- Closes the open side of a centrifugal fan wheel and ties its vanes together. It turns with the wheel at 7,000 rpm.
- Datum: wheel axis and the plane of the vanes' ends.
- Wheel: PA6-GF30, 240 mm across, 14 vanes. Each vane's centre line is an arc through radius 57 mm at 0°, 88 mm at 20° and 117.6 mm at 31.5°, clockwise as seen from the inlet. The ends are 2.5 mm thick, with a ridge 0.9 mm wide and 0.5 mm high along them.
- Fixed casing: flat inner face 5.3 mm beyond the vanes' ends, wall 3 mm thick, with a round inlet of 140 mm. Keep at least 1.5 mm of running clearance, but let little air leak back.
- Air at -10 to 40 °C with dust and leaf grit.
- 30,000 a year.

At 7,000 rpm the 240 mm rim moves at 88 m/s. A ring at that speed carries 1,360 × 88² = 10.5 MPa, so I use PA6-GF30. It is also the vanes' material, and the two weld together.

The shroud is a 3 mm disc with 14 curved grooves, 2.8 mm wide and 1.2 mm deep. They centre it on the 2.5 mm vane ends. Ultrasonic welding melts the ridges, and the grooves trap the flash, which would otherwise stand in the air stream.

At the inlet the disc turns into a lip 6 mm long and 136 mm across. It runs inside the casing's 140 mm hole with a 2 mm gap, which is narrower than the 3 mm between the flat faces and so limits the leak. A 3 mm radius leads the air from lip to disc.

The moulding is filled evenly through the lip from the middle, so that it stays round and needs little balancing.

The model, in OpenSCAD:

```openscad
/*
Impeller shroud. It ties the vanes together, which are welded into its grooves.

Z is the wheel's axis, and the inlet lies toward -Z. Z = 0 is the fan's middle plane; the vanes' ends are at Z = -18.7.
*/

$fn = 96;

WALL = 3;
IMPELLER_R = 120;
VANES = 14;
FAN_GAP = 3;
SHROUD_T = 3;
WELD_DEPTH = 0.7;
WELD_RIDGE = 0.5;
EYE_GAP = 2;
DRUM_Z = 27;
EYE_R = 70;
SHROUD_Z = WALL + FAN_GAP - DRUM_Z;

lip = EYE_R - EYE_GAP;
back = SHROUD_Z + SHROUD_T;
eps = 0.01;

function polar(r, angle) = [r * cos(angle), r * sin(angle)];
function unit(v) = v / norm(v);
function heading(v) = atan2(v[1], v[0]);

// points of an arc about c, both ends included
function arc(c, r, from, to, steps) =
    [for (i = [0 : steps]) c + polar(r, from + (to - from) * i / steps)];

// arc that rounds the corner p between its neighbours a and b
function fillet(a, p, b, r) =
    let (
        u = unit(a - p),
        v = unit(b - p),
        half = acos(u * v) / 2,
        c = p + unit(u + v) * r / sin(half),
        from = heading(p + u * r / tan(half) - c),
        sweep = sign(cross(v, u)) * (180 - 2 * half)
    )
    arc(c, r, from, from + sweep, 24);

// centre of the circle through three points
function arc_centre(a, b, c) =
    let (u = b - a, v = c - a, uu = u * u, vv = v * v)
    a + [v[1] * uu - u[1] * vv, u[0] * vv - v[0] * uu] / (2 * cross(u, v));

module shroud() {
    corner = [lip, SHROUD_Z];
    tip = [lip - 0.1, -DRUM_Z];
    inner_tip = [lip - 2.7, -DRUM_Z];
    inner_back = [lip - 2.5, back];
    outer_back = [IMPELLER_R, back];
    outer_front = [IMPELLER_R, SHROUD_Z];

    rotate_extrude($fn = 360)
        polygon(concat(
            [outer_back, outer_front],
            fillet(outer_front, corner, tip, 1),
            [tip, inner_tip],
            fillet(inner_tip, inner_back, outer_back, 3)
        ));
}

// curved slot with round ends, from start through mid to end
module arc_slot(start, mid, end, width) {
    c = arc_centre(start, mid, end);
    r = norm(start - c);
    w = width / 2;
    a0 = heading(start - c);
    a1 = heading(end - c);
    steps = 32;
    da = (a1 - a0) / steps;

    polygon(concat(
        arc(c, r + w, a0 + da, a1 - da, steps - 2),
        arc(end, w, a1, a1 + 180, 48),
        arc(c, r - w, a1 - da, a0 + da, steps - 2),
        arc(start, w, a0 + 180, a0 + 360, 48)
    ));
}

// the grooves centre it, and trap the weld's flash
module groove() {
    depth = WELD_DEPTH + WELD_RIDGE;
    translate([0, 0, back - depth])
        linear_extrude(depth + eps)
            arc_slot(polar(57, 0), polar(88, 20), polar(IMPELLER_R - 2.4, 31.5), 2.8);
}

difference() {
    shroud();
    for (i = [0 : VANES - 1])
        rotate([0, 0, i * 360 / VANES])
            groove();
}
```
